Inside a model sailboat, a winch hauls the mainsheet, a 0.6 mm cord. A second cord is knotted to it and keeps it taut on the drum. Beyond the knot the sheet goes slack whenever the sail doesn't pull, and that slack must never reach the drum or the steering gear. Design the enclosure for the knot's way.

All distances run forward from the drum's axis, along the sheet's straight line:

- drum's rim: 15 mm
- knot's travel: from 23 to 468 mm
- first part of the next block: 479 mm
- frames that can hold the enclosure, each 3 mm thick: at 222 and 343 mm

The knot must slide freely with folded cord beside it. The enclosure goes in from the stern, through the frames, after they are bonded in. The air is damp, and the only loads are its own weight and the cord's rubbing. It should be possible to see where the knot is.

A plain round tube does the whole job: it has no edges inside to catch a knot, and it slides through holes in the frames from the stern. Clear polycarbonate shows the knot, doesn't mind damp, and can be bonded to the frames with epoxy. It is stock tube, sawn to length.

The length follows from the travel. The knot needs 445 mm, and there are 464 mm between drum and block. At 457 mm the tube covers the travel at both ends and still clears the drum's rim and the block by a few millimetres.

I choose 8 mm outside with a 0.5 mm wall. The 7 mm bore lets the slack sheet fold up beside the knot without jamming it. The tube weighs about 6.5 g, so two frames are enough to hold it, although its after end reaches some 200 mm beyond the first.

The part in FreeCAD (millimetres):

```python
"""Mainsheet tube, drawn along z from its after end, which lies 19 mm forward of the drum's axis.

The X constants run forward in the boat's own frame, where the drum's axis is at WINCH_X.
"""

import FreeCAD as App
import Part
from FreeCAD import Vector

PLY = 3
AFT_BULKHEAD_X = 150
FORE_BULKHEAD_X = 830
TRAY_Z = -42
HORN_TOP = 16.6
WINCH_X = 297
WINCH_YS = (24.5, -61, 61)
BLOCK_YS = (26, -40, 40)
DRUM_D, SHEET_D = 23, 0.6  # six turns hold 445, and the mainsheet needs 350
DRUM_FLANGE = 1.5
DRUM_GROOVE = 4
LINK_Z = TRAY_Z + HORN_TOP  # the horns' top faces
RETURN_Z = -32
TURN_Z = -21.5
TURN_SHEAVE_D = 12
TURN_SHEAVE_AT = 10
AFT_BLOCK_Y, AFT_BLOCK_Z = 84.5, -33  # a jib sheet's first block, bolted through the aft bulkhead
RUN_D = 8
RUN_WALL = 0.5
MAIN_RUN_FROM = 316
RUN_TO = 773
GROOVES = [LINK_Z + DRUM_FLANGE + DRUM_GROOVE / 2 + k * (DRUM_GROOVE + DRUM_FLANGE) for k in (0, 1)]
ON_DRUM = (DRUM_D + SHEET_D) / 2
ON_TURN = TURN_SHEAVE_D / 2 - 0.4
TURN_X = FORE_BULKHEAD_X - TURN_SHEAVE_AT
AFT_BLOCK_X = AFT_BULKHEAD_X + PLY + TURN_SHEAVE_AT
RUN_STARTS = [(WINCH_X, WINCH_YS[0] + ON_DRUM, GROOVES[1]), *[(AFT_BLOCK_X, side * (AFT_BLOCK_Y + ON_TURN), AFT_BLOCK_Z) for side in (-1, 1)]]
RUNS = [(Vector(*start), Vector(TURN_X, y, (TURN_Z - ON_TURN + 2 * RETURN_Z) / 3)) for start, y in zip(RUN_STARTS, BLOCK_YS)]


def along(line, x):
    """The point of a straight way at station x."""
    start, end = line
    return start + (end - start) * ((x - start.x) / (end.x - start.x))


def stretch(line, start, end):
    return (along(line, end) - along(line, start)).Length


MAIN_RUN_L = round(stretch(RUNS[0], MAIN_RUN_FROM, RUN_TO))
d = RUN_D
wall = RUN_WALL
length = MAIN_RUN_L

outer = Part.makeCylinder(d / 2, length)
bore = Part.makeCylinder(d / 2 - wall, length)

result = outer.cut(bore)
Part.show(result)
```
